Each end of a robot's bridge glows to show its state. This part closes the lit end and spreads the light of a few LEDs.

Datum: the bridge's middle, x toward the end, z from the edge that the part stands on (mm).
- The covers around it are 540 x 152 outside where they meet, with 24 corners. The lower one tapers: at z 0 its face lies 0.9 further in.
- The lower cover is cut down to z 0 from x 178 outward, round the whole end. Its wall there is about 2 thick.
- The upper cover begins at z 18.5.
- A circuit board inside reaches x 257 and y ±62.
- Light must show from the end and from both sides.
- People knock against it with up to 100 N.
- Wiped with mild cleaner, indoors.

The robot has two such ends, which makes 600 a year.

The light has to show on three sides, so one strip wraps the whole end with no joints at the corners. Opal acrylic hides the separate LEDs. A straight strip 18 mm high is cut by laser and bent hot round two corners, which needs only a simple former.

Its outer face lies 0.5 mm inside the upper cover's face, so a small error in bending does not stand proud of it. At its foot the strip stands 0.4 mm proud of the lower cover, which tapers. The corners follow the covers with an outer radius of 23.5 mm. The legs stop at x = 178.2, 0.2 mm short of the cut in the cover.

The strip is 4 mm thick. A 100 N knock in the middle of the 104 mm straight end gives 54 MPa even if only the corners hold it. Acrylic breaks near 70 MPa, and the edge that it stands on helps. The legs cannot do without that help: 100 N on a free tip, 68 mm from the corner, would give 141 MPa if only the corner held it. So the strip is glued to the lower cover along its whole foot, and its tips must be glued to the ends of the cut as well, with a glue that fills the 0.2 mm gap. A leg held at both ends sees 35 MPa from 100 N in its middle. The joint is only about 2 mm wide, so press a glued sample with 100 N at a tip before the series is made. The board keeps at least 8.5 mm of distance, over which the light spreads.

The model, in CadQuery:

```python
"""Light lens. A strip of opal acrylic, bent hot round the bridge's end."""

import cadquery as cq

BRIDGE = (540, 152, 24)
LENS_X, LENS_H, LENS_T, LENS_SUNK, LENS_PLAY = 178, 18, 4, 0.5, 0.2


def rounded(length, width, radius, inset=0.0):
    return (
        cq.Workplane("XY")
        .box(length - 2 * inset, width - 2 * inset, LENS_H, centered=(True, True, False))
        .edges("|Z")
        .fillet(radius - inset)
    )


bridge_end = cq.Workplane("XY", origin=(LENS_X + LENS_PLAY, 0, 0)).box(
    BRIDGE[0] / 2, BRIDGE[1], LENS_H, centered=(False, True, False)
)

lens = (
    rounded(*BRIDGE, LENS_SUNK)
    .cut(rounded(*BRIDGE, LENS_SUNK + LENS_T))
    .intersect(bridge_end)
)

result = lens
```
